A spring pot on a robot arm is open at the rear and needs closing. Inside, springs push a piston toward the opening. In service the rod holds the piston clear, but when the rod is unhooked the piston comes back and your part must hold it, with 16 kN.

Datum is the pot's rear face, positive to the rear. The opening is 320 across and the rim 382 outside, with eight M10 threads on 362. The piston is 296 across. In service its flat rear face comes to −2.8 and must not touch. A rod head 76 across stands in its middle and reaches +9.2.

For fitting, a hydraulic tool up to 105 across grips the rod head from behind, through your part. Afterwards a round cover 152 across closes that way, with four M6 on 132. It works in dust. 300 a year.

The lid is a round plate with a hole in its middle, and it must catch a piston. It is sand cast in ductile iron and milled on the ring that meets the pot.

The plate is 18 thick at the rim and 16 where the piston lands. Its inner face there lies 2 behind the pot's rim, so the piston clears it by 4.8 in service. When the rod is unhooked, 16 kN spread round a 320 mm circle is 16 N/mm. Taken at the inner edge of the contact, 73 mm inside the screws, the stress is 16 × 73 / (16² / 6) = 27 MPa. Each of the eight M10 holds 2 kN. Their heads are sunk 10.

Whoever undoes these screws while the rod is unhooked has lid and piston thrown at him with 16 kN, and eight plain heads don't tell him so. The casting does, in two lines of raised letters, 10 high and 1 proud, on the flat rear face between the round cover and the screws: "SPRINGS UNDER LOAD – DO NOT UNDO". The lid goes on with the words upright.

Toward the middle the plate is dished 8 to the rear, which sets the round cover further back from the rod head. The hole is at least 112 across, so the tool passes. Round it, 14 mm of iron takes the cover's M6 threads, tapped through.

CAD program (build123d, mm):

```python
"""Balancer lid, turned about x. The pot's rear face lies on x = -150 and the rear is toward -x, so 2 behind that face is x = -152."""

import math
from collections import namedtuple
from build123d import *

STOCK = 3  # on cast faces that are machined
LEAD_IN = 1
PITCH = {3: 0.5, 4: 0.7, 5: 0.8, 6: 1, 8: 1.25, 10: 1.5, 12: 1.75, 16: 2, 20: 2.5, 24: 3}
CLEAR = {3: 3.4, 4: 4.5, 5: 5.5, 6: 6.6, 8: 9, 10: 11, 12: 13.5, 16: 17.5, 24: 28}
CENTRE = (0, 0)
Bore = namedtuple("Bore", "side at d floor top core mouth", defaults=(0, None))  # core: diameter left standing; mouth: level of a seat's lead-in
Flat = namedtuple("Flat", "side box floor top corner turn", defaults=(11, 0))
Holes = namedtuple("Holes", "side at d top depth kind pitch", defaults=("drill", None))  # kind: drill, tap, ream, flat, pin (blind, reamed in a jig)


def polar(radius, angle, about=CENTRE):
    return about[0] + radius * math.cos(math.radians(angle)), about[1] + radius * math.sin(math.radians(angle))


def ring(count, circle, about=CENTRE, start=None):
    """Places on a bolt circle, half a step off the first axis unless a start is given."""
    return [polar(circle / 2, (180 / count if start is None else start) + 360 * k / count, about) for k in range(count)]


def xyz(axis, at, level):
    return {"x": (level, at[0], at[1]), "y": (at[0], level, at[1]), "z": (at[0], at[1], level)}[axis[-1]]


def sense(side):
    return -1 if side[0] == "-" else 1


def corners(points):
    """An outline from its corners (a, b) or (a, b, radius), as the circles that it wraps."""
    circles = []
    for before, here, after in zip([points[-1], *points], points, [*points[1:], points[0]]):
        corner, radius = Vector(*here[:2]), here[2] if len(here) > 2 else 0
        back, on = (Vector(*before[:2]) - corner).normalized(), (Vector(*after[:2]) - corner).normalized()
        turn = on.cross(back).Z
        centre = corner + (back + on) * (radius / abs(turn)) if radius else corner
        circles.append((centre.X, centre.Y, math.copysign(radius, turn)))
    return circles


def box(a0, a1, b0, b1, radius=0):
    return corners([(a0, b0, radius), (a1, b0, radius), (a1, b1, radius), (a0, b1, radius)])


def sketch(outline, place):
    """The face inside a belt of lines and arcs round circles (a, b, radius); a negative radius is a hollow corner."""
    pairs = list(zip(outline, [*outline[1:], outline[0]]))
    normals = [math.degrees(math.atan2(q[1] - p[1], q[0] - p[0]) - math.acos((p[2] - q[2]) / math.dist(p[:2], q[:2]))) for p, q in pairs]
    edges = []
    for (p, q), arrive, leave in zip(pairs, [normals[-1], *normals], normals):
        if p[2]:
            sweep_angle = (leave - arrive) % 360 - (360 if p[2] < 0 else 0)
            edges.append(Edge.make_three_point_arc(*(place(polar(p[2], arrive + sweep_angle * k / 2, p)) for k in range(3))))
        edges.append(Edge.make_line(place(polar(p[2], leave, p)), place(polar(q[2], leave, q))))
    return Face(Wire(edges))


def section(axis, outline, level):
    return sketch(outline, lambda at: xyz(axis, at, level))


def prism(axis, outline, start, end, mode=Mode.ADD):
    return extrude(section(axis, outline, start), abs(end - start), dir=xyz(axis, CENTRE, math.copysign(1, end - start)), mode=mode)


def revolved(axis, profile, at=CENTRE, mode=Mode.ADD):
    """A profile of (radius, level[, corner radius]) turned about an axis."""
    face = sketch(corners(profile), lambda p: xyz(axis, (at[0], at[1] - p[0]), p[1]))
    return revolve(face, Axis(xyz(axis, at, 0), xyz(axis, CENTRE, 1)), mode=mode)


def tap_drill(holes):
    """Diameter and depth of the hole under a thread."""
    pitch = holes.pitch or PITCH[holes.d]
    return holes.d - pitch, holes.depth + 2 * pitch


def reamer_drill(holes):
    return round(holes.d - 0.3, 2), holes.depth + 1


def flat_outline(flat):
    middle = (sum(flat.box[:2]) / 2, sum(flat.box[2:]) / 2)
    return [(*polar(b - middle[1], flat.turn + 90, polar(a - middle[0], flat.turn, middle)), radius) for a, b, radius in box(*flat.box, flat.corner)]


def bore_profile(bore):
    out, wall = sense(bore.side), bore.d / 2
    if bore.mouth is None:
        upper = [(wall, bore.top), (bore.core / 2, bore.top)]
    else:
        upper = [(wall, bore.mouth - out * LEAD_IN), (wall + 2 * LEAD_IN, bore.mouth + out * LEAD_IN), (bore.core / 2, bore.mouth + out * LEAD_IN)]
    return [(bore.core / 2, bore.floor), (wall, bore.floor), *upper]


def hole_profile(holes):
    profile = [(0, holes.top)]
    for d, depth in [(holes.d, holes.depth)] + ([tap_drill(holes)] if holes.kind == "tap" else [reamer_drill(holes)] if holes.kind == "ream" else []):
        profile += [(d / 2, profile[-1][1]), (d / 2, holes.top - sense(holes.side) * depth)]
    return [*profile, (0, profile[-1][1] - sense(holes.side) * 0.3 * holes.d * (holes.kind == "pin"))]


def machine(cuts):
    """Faces and bores first, then the holes."""
    faces = [prism(cut.side, flat_outline(cut), cut.floor, cut.top, Mode.PRIVATE) for cut in cuts if isinstance(cut, Flat)]
    bores = [revolved(cut.side, bore_profile(cut), cut.at, Mode.PRIVATE) for cut in cuts if isinstance(cut, Bore)]
    holes = [revolved(cut.side, hole_profile(cut), at, Mode.PRIVATE) for cut in cuts if isinstance(cut, Holes) for at in cut.at]
    for features in (faces + bores, holes):
        if features:
            add(features, mode=Mode.SUBTRACT)


SHELL_REAR = -150
LID_SCREWS, ACCESS_SCREWS = ring(8, 362), ring(4, 132)
LID = [(56, SHELL_REAR - 12), (100, SHELL_REAR - 12), (108, SHELL_REAR - 2), (158, SHELL_REAR - 2), (160, SHELL_REAR + STOCK), (194, SHELL_REAR + STOCK), (193, SHELL_REAR - 18, 3), (112, SHELL_REAR - 18), (106, SHELL_REAR - 26), (57, SHELL_REAR - 26)]
LID_CUTS = [Bore("+x", CENTRE, 404, SHELL_REAR, SHELL_REAR + STOCK + 1, 274), Holes("-x", LID_SCREWS, CLEAR[10], SHELL_REAR - 18, 20), Holes("-x", LID_SCREWS, 18, SHELL_REAR - 18, 10, "flat"),
            Holes("-x", ACCESS_SCREWS, 6, SHELL_REAR - 26, 17, "tap")]
# The warning is cast in block letters, 10 high. A square nib draws them from point to point of a grid (column 0 to 2, row 0 to 4); a comma lifts it
WARNING = {134: "SPRINGS UNDER LOAD", 118: "DO NOT UNDO"}  # by the height of each line's foot over the axis
NIB, LETTER_GRID, LETTER_STEP = 1.6, (2.7, 2.1), 9
LETTERS = {"A": "00 03 14 23 20, 01 21", "D": "00 04 14 23 21 10 00", "E": "24 04 00 20, 02 22", "G": "24 04 00 20 22 12", "I": "10 14", "L": "04 00 20", "N": "00 04 20 24",
           "O": "00 04 24 20 00", "P": "00 04 24 22 02", "R": "00 04 24 22 02, 12 20", "S": "24 04 02 22 20 00", "T": "04 24, 10 14", "U": "04 00 20 24", " ": ""}


def nib_stroke(start, end):
    """The outline that the square nib covers between two points."""
    (a, b), (c, d) = sorted((start, end))
    side, up = NIB / 2, math.copysign(NIB / 2, d - b)
    return [(a - side, b - up, 0), (a + side, b - up, 0), (c + side, d - up, 0), (c + side, d + up, 0), (c - side, d + up, 0), (a - side, b + up, 0)]


def warning_strokes():
    """All strokes of the warning, which is read from the rear with z up."""
    strokes = []
    for foot, line in WARNING.items():
        for k, letter in enumerate(line):
            left = LETTER_GRID[0] + LETTER_STEP * ((len(line) - 1) / 2 - k)
            for path in LETTERS[letter].split(","):
                points = [(left - int(column) * LETTER_GRID[0], foot + NIB / 2 + int(row) * LETTER_GRID[1]) for column, row in path.split()]
                strokes += [nib_stroke(*ends) for ends in zip(points, points[1:])]
    return strokes


def balancer_lid_casting():
    with BuildPart() as lid:
        revolved("x", LID)
        add([prism("x", stroke, SHELL_REAR - 17, SHELL_REAR - 19, Mode.PRIVATE) for stroke in warning_strokes()])  # 1 proud of the rear face
    return lid.part


blank = balancer_lid_casting()
cuts = LID_CUTS

with BuildPart() as piece:
    add(blank)
    machine(cuts)

result = piece.part
```
